Two parts, closed round a pair of power joints from opposite sides, must keep fingers from metal at up to 600 V and 35 kHz, beside leads that carry 665 A; at two a generator, 80 are needed a year. The joints stand 36 mm apart on an insulating plate 8 mm thick, have hexagons of 19 mm across flats, are bare up to 62 mm above the plate, and continue as rubber hose of 16 mm. From the point midway between them, the plate has M5 threads 16 mm to each side and 34 mm up and down, and the window round it leaves 27 mm of room to one side.

Metal would be heated by the leads' field and would bridge the voltage, so the part is phenolic laminate. At 80 a year a mould doesn't pay, and it's milled from a block. Both parts are alike: each is half of a block of 50 × 86 × 90 mm, parted through the joints' axes, and one is turned round to face the other.

Two flutes of 24 mm diameter clear the hexagons, which measure 22 mm over their corners. Along the parting face 13 mm remain from flute to outside, and 12 mm between the flutes. At 90 mm high the part covers the bare metal and 28 mm of hose beyond it.

Its half width of 25 mm fits the 27 mm of room. Two deep counterbores leave a foot of 33 mm, so M5 × 40 screws reach 7 mm into the 8 mm plate. The screws are polyamide, which the field doesn't heat.

The part in build123d (millimetres):

```python
"""Output cover. Two like halves are screwed round both glands and lead ends; their screws are of plastic, which the field of the leads doesn't heat."""

from build123d import *

SIDES = (-1, 1)
CUT = Mode.SUBTRACT
CLEAR = {3: 3.4, 4: 4.5, 5: 5.5, 6: 6.6, 8: 9}
COUNTERBORE = {4: 8, 5: 10, 6: 11, 8: 14}
SECONDARY_PITCH = 24
SECONDARY_TURNS = 1.5
OUTPUT_COVER, OUTPUT_COVER_BORE, OUTPUT_COVER_SEAT, OUTPUT_COVER_SCREWS = (50, 86, 90), 24, 33, [(16, -34), (16, 34)]  # 14 of creepage from the live pole every way


def raised(sketch, z0, z1, on=None, mode=Mode.ADD):
    """Extrudes a sketch from z0 to z1 of a place."""
    plane = Plane(on or Location()).offset(z0)
    extrude(plane * sketch, amount=z1 - z0, dir=plane.z_dir, mode=mode)


def boss(d, z0, z1, points=((0, 0),), on=None, mode=Mode.ADD):
    with BuildSketch() as s:
        with Locations(*points):
            Circle(d / 2)
    raised(s.sketch, z0, z1, on, mode)


def holes(d, z0, z1, points=((0, 0),), on=None):
    boss(d, z0, z1, points, on, CUT)


def pad(size, z0, z1, points=((0, 0),), r=0, on=None, mode=Mode.ADD):
    with BuildSketch() as s:
        with Locations(*points):
            RectangleRounded(*size, r) if r else Rectangle(*size)
    raised(s.sketch, z0, z1, on, mode)


OUTPUT_RISE = SECONDARY_TURNS * SECONDARY_PITCH / 2

high = OUTPUT_COVER[2]
with BuildPart() as p:
    pad(OUTPUT_COVER[:2], 0, high, r=12)
    split(bisect_by=Plane.YZ)
    holes(OUTPUT_COVER_BORE, 0, high, [(0, k * OUTPUT_RISE) for k in SIDES])
    holes(CLEAR[5], 0, high, OUTPUT_COVER_SCREWS)
    holes(COUNTERBORE[5], OUTPUT_COVER_SEAT, high, OUTPUT_COVER_SCREWS)

result = p.part
```
